A folding drone arm, a 40 mm tube, is locked open by hand, with gloves on. You design the part that the hand turns. It stays on the tube when the arm is folded.

Distances run outward along the tube from the arm's root. A fixed half-round cradle and a half sleeve, which is screwed to the tube, surround the tube. The cradle carries a right-hand square thread, 52 × 6 mm and 1.2 deep, from 15 to 43. From 44 to 53 both taper at 10° a side, from 49.6 mm across. Your part must wedge them onto the tube there, and back off past 53 to free the arm. Nothing may sit inside 11.5.

A leaf spring presses in at 21, its crest 28.9 mm from the axis, and should stop the part working loose. When folded, another 40 mm tube lies 58 mm away, axis to axis. The rotor lifts up to 210 N at 719 mm. 12,000 a year.

I make a 56 mm long sleeve in glass-filled nylon. It is moulded with plain bores, then bored and threaded on a lathe, so the mould needs no unscrewing core.

Locked, it reaches from 12 to 68 mm. About five turns of the 6 mm pitch move it 31 mm, off the end of the cradle's thread. The hand then slides it 11 mm more, so its back edge stands at 54, just past the cradle. The thread has 0.2 mm play on radius and flanks, because the 10° cone does the centring. The cone runs on beyond the cradle's tip, so it can draw 0.5 mm further as it wears, until the back edge reaches 11.5.

Eighteen ribs give a glove its grip and the leaf spring a catch every 20°, or 0.33 mm of travel. They stand 29.7 mm from the axis, about 0.8 mm above the spring's crest, and 8 mm short of the neighbouring tube.

The wall over the thread is about 2.3 mm at its thinnest. Beyond the cone the nose narrows to 48 mm, with a 40.2 mm bore that slides along the tube.

The model, in build123d:

```python
"""Lock collar. z = 0 is its back edge, 12 mm from the arm's root when locked; z runs outward along the tube."""

import math
from functools import cache
from build123d import *

DRAFT = 0.7  # mouldings
ARM_D = 40
LOCK_D = 52
LOCK_PITCH = 6
LOCK_DEPTH = 1.2
LOCK_FROM = 15
LOCK_PLAY = 0.2  # on the radius and on each flank
CONE_FROM, CONE_TO, CONE_ANGLE = 44, 53, 10  # the collar wedges cradle and sleeve onto the tube
COLLAR_FROM, COLLAR_TO, COLLAR_D, COLLAR_NOSE_D = 12, 68, 58, 48


def tan(degrees):
    return math.tan(math.radians(degrees))


def block(x0, x1, y0, y1, z0, z1):
    return Solid.make_box(abs(x1 - x0), abs(y1 - y0), abs(z1 - z0), Plane((min(x0, x1), min(y0, y1), min(z0, z1))))


def prism(points, z0, z1, draft=0.0, plane=Plane.XY):
    """A polygon at z0 drawn out to z1; it narrows on the way by draft."""
    way = 1 if sum(a[0] * b[1] - a[1] * b[0] for a, b in zip(points, [*points[1:], points[0]])) > 0 else -1
    step, far = abs(z1 - z0) * tan(draft) * way, []
    for a, b, c in zip([points[-1], *points], points, [*points[1:], points[0]]):
        p, q = (Vector(b) - Vector(a)).normalized(), (Vector(c) - Vector(b)).normalized()
        far.append(Vector(b) + Vector(-p.Y - q.Y, p.X + q.X) * (step / (1 + p.dot(q))))
    rings = [[Vector(x, y, z0) for x, y in points], [Vector(v.X, v.Y, z1) for v in far]]
    near, far = ([plane.from_local_coords(v) for v in ring] for ring in rings)
    walls = [[near[k - 1], near[k], far[k], far[k - 1]] for k in range(len(points))]
    return Solid(Shell([Face(Wire.make_polygon(ring)) for ring in (near, far, *walls)])).fix()


def turned(profile):
    """A body of revolution about z from (radius, z) corners."""
    return Solid.revolve(Face(Wire.make_polygon([(r, 0, z) for r, z in profile])), 360, Axis.Z)


SLEEVE_R = LOCK_D / 2 - LOCK_DEPTH  # the arm end's half sleeve passes under the collar's thread


def square_groove(inner, outer, start, wide, turns, pitch=LOCK_PITCH):
    """The groove of a right-hand square thread about z, turn by turn; its lower flank leaves +x at z = start."""
    section = Face(Wire.make_polygon([(inner, 0, 0), (outer, 0, 0), (outer, 0, wide), (inner, 0, wide)]))
    turn = Solid.sweep(section, Wire([Edge.make_helix(pitch, pitch, inner)]), is_frenet=True)
    return [Pos(0, 0, start + k * pitch) * turn for k in range(turns)]


GROOVE_START, GROOVE_WIDE = LOCK_FROM - 5, LOCK_PITCH / 2
COLLAR_LONG, COLLAR_THREAD, COLLAR_CONE = COLLAR_TO - COLLAR_FROM, CONE_FROM + 1 - COLLAR_FROM, CONE_TO + 1.5 - COLLAR_FROM
COLLAR_RIBS, RIB_LONG, RIB_R = 18, 36, COLLAR_D / 2 + 0.7


def collar_cone(z):
    """The cone's radius at that height in the collar."""
    return SLEEVE_R - (z + COLLAR_FROM - CONE_FROM) * tan(CONE_ANGLE)


COLLAR_NOSE_BORE, COLLAR_MINOR, COLLAR_MAJOR = ARM_D + 0.2, LOCK_D + 2 * (LOCK_PLAY - LOCK_DEPTH), LOCK_D + 2 * LOCK_PLAY
COLLAR_GROOVE_START, COLLAR_GROOVE_WIDE, COLLAR_RELIEF = GROOVE_START - COLLAR_FROM - GROOVE_WIDE - LOCK_PLAY, GROOVE_WIDE + 2 * LOCK_PLAY, 7


@cache
def collar_moulding():
    r, core, nose = COLLAR_D / 2 - 0.5, COLLAR_MINOR / 2 - 0.3, COLLAR_NOSE_BORE / 2 - 0.3
    with BuildPart() as collar:
        add(turned([(core, 0), (r + 0.4, 0), (r - 0.1, RIB_LONG + 3), (COLLAR_NOSE_D / 2, RIB_LONG + 10), (COLLAR_NOSE_D / 2 - 0.3, COLLAR_LONG), (nose - 0.3, COLLAR_LONG), (nose, COLLAR_CONE - 0.3),
                    (collar_cone(COLLAR_CONE) - 0.3, COLLAR_CONE - 0.3), (core - 0.4, COLLAR_THREAD - 0.3)]))
        with PolarLocations(0, COLLAR_RIBS, 180 / COLLAR_RIBS):  # for the hand, and for the detent spring
            add(prism([(r - 1, -2.7), (RIB_R, -0.9), (RIB_R, 0.9), (r - 1, 2.7)], 0, RIB_LONG, DRAFT))
    return collar.part


@cache
def make_lock_collar():
    """Screws over the cradle until its cone has drawn cradle and sleeve tight round the tube."""
    minor, major, nose, relief = COLLAR_MINOR / 2, COLLAR_MAJOR / 2, COLLAR_NOSE_BORE / 2, COLLAR_THREAD - COLLAR_RELIEF
    with BuildPart() as collar:
        add(collar_moulding())
        add(turned([(0, 0), (minor + 0.8, 0), (minor, 0.8), (minor, relief), (major, relief), (major, COLLAR_THREAD), (collar_cone(COLLAR_THREAD), COLLAR_THREAD),
                    (collar_cone(COLLAR_CONE), COLLAR_CONE), (nose, COLLAR_CONE), (nose, COLLAR_LONG), (0, COLLAR_LONG)]), mode=Mode.SUBTRACT)
        for turn in square_groove(minor - 1, major - 0.01, COLLAR_GROOVE_START, COLLAR_GROOVE_WIDE, 6):
            add((Rot(0, 0, 90) * turn) & block(-40, 40, -40, 40, -20, COLLAR_THREAD - 1), mode=Mode.SUBTRACT)
    return collar.part


result = make_lock_collar()
```
